One piece has to do two jobs in a desk-top teaching kit. Two of them tie a pair of rails together, each with M4 screws 80 mm apart and 4 mm above the table. A third is a level swinging arm, clamped on a 24 mm disc by two M4 screws 8 mm either side of the axis, with a small screw on the axis that must stay reachable from above. Card clothes, 4 g in all, hang from it 48 and 72 mm from the axis, on hooks with a 4.8 mm bore and a 2.1 mm opening. Expect a pupil's finger to press on the outer hanging point with 3 N. Yearly need: 15,000.

Every position falls on an 8 mm pitch, so a row of eleven 4.2 mm holes does both jobs. The end holes are 80 mm apart for the rails. As an arm, holes 1 and 3 take the clamping screws, hole 2 lies over the axis, and holes 8 and 11 are at 48 and 72 mm.

Each hole sits in a round eye of 8 mm, which just reaches the table when the strip stands on edge. The eye leaves a rim 1.9 mm wide, and the sheet is 1.9 mm thick, so the hooks' 2.1 mm opening passes it.

The notches between eyes have 0.6 mm radii and leave necks 3.3 mm wide. At the disc's edge, 3 N × 60 mm = 180 N·mm on 3.3 × 1.9²/6 = 2.0 mm³ gives 90 MPa, about half of the yield strength of 5052-H32. At 15,000 a year a piercing and blanking die pays for itself.

The model, in OpenSCAD:

```openscad
// Link strip, lying flat. The origin is the middle of its underside; as an arm, it swings about hole 2, at x = -32.

$fn = 96;

GRID = 8;
HOLE = 4.2;  // passes an M4 screw
SHEET = 1.9;  // stock gauge next to 2 mm
STRIP_HOLES = 11;
STRIP_NECK = 0.6;  // radius of the notches between the eyes
SIDE = (STRIP_HOLES - 1) * GRID / 2;  // from the middle to each end hole

module row() {
    for (i = [0 : STRIP_HOLES - 1])
        translate([i * GRID - SIDE, 0])
            children();
}

module strip() {
    linear_extrude(SHEET)
        difference() {
            // oversize eyes, shrunk to size, leave round notches between them
            offset(r = -STRIP_NECK)
                row() circle(GRID / 2 + STRIP_NECK);
            row() circle(HOLE / 2);
        }
}

strip();
```
